A pull starter's braided cord, 1.2 mm thick, comes up through a 2.6 mm hole in a nylon handle. It needs something to be tied to, so that it can't slip back through.

The hole opens in the middle of a pocket's flat floor. The pocket is 10 × 5.2 mm at the floor, 4.8 mm deep and open at the top. The part drops in from there with the cord already tied round it, and must not cut the braid.

A hard pull is 150 N, straight down the hole. Fuel and oil get on everything. One for each engine, 20,000 a year.

A short bar lying across the hole spreads the pull over the floor on both sides. It is turned from 6061-T6, which fuel doesn't attack.

The bar is 4 mm thick and 9 mm long, so it drops into the pocket with room at its ends and can't turn across it. A groove in the middle, 2.6 mm wide and 2 mm across at its root, takes two turns of the 1.2 mm cord and keeps the knot over the hole.

The root is the weak section. With the floor bearing evenly under both ends, 2.85 mm from the middle, and the two turns pulling 0.6 mm from it, the root sees 75 N × 2.25 mm ÷ 0.785 mm³ = 215 MPa, under the alloy's yield of about 275 MPa. The ends are chamfered by 0.3 mm.

The cord, 1.2 mm thick in a groove 1 mm deep, stands 0.2 mm proud of the groove's two rims, so under a hard pull sharp rims could cut the braid. Both rims are rounded by 0.2 mm.

The model, in CadQuery:

```python
"""Cord anchor."""

import cadquery as cq

ANCHOR_D = 4
ANCHOR_LENGTH = 9


def rod(d, start, end):
    return cq.Workplane("XY", origin=(0, 0, start)).circle(d / 2).extrude(end - start)


def groove(root, start, end, outer=70):
    return (
        cq.Workplane("XY", origin=(0, 0, start))
        .circle(outer / 2)
        .circle(root / 2)
        .extrude(end - start)
    )


def pin(d, start, end, edge=0.3):
    return rod(d, start, end).faces("<Z or >Z").edges().chamfer(edge)


ANCHOR_GROOVE = (ANCHOR_D - 2, -1.3, 1.3)
RIM_R = 0.2  # so that the groove's rims don't cut the braid

bar = pin(ANCHOR_D, -ANCHOR_LENGTH / 2, ANCHOR_LENGTH / 2).cut(groove(*ANCHOR_GROOVE))

# Of the four widest circles along the bar, the middle two are the groove's rims
rims = bar.edges(cq.selectors.RadiusNthSelector(-1)).edges(">>Z[1] or >>Z[2]")
result = rims.fillet(RIM_R)
```
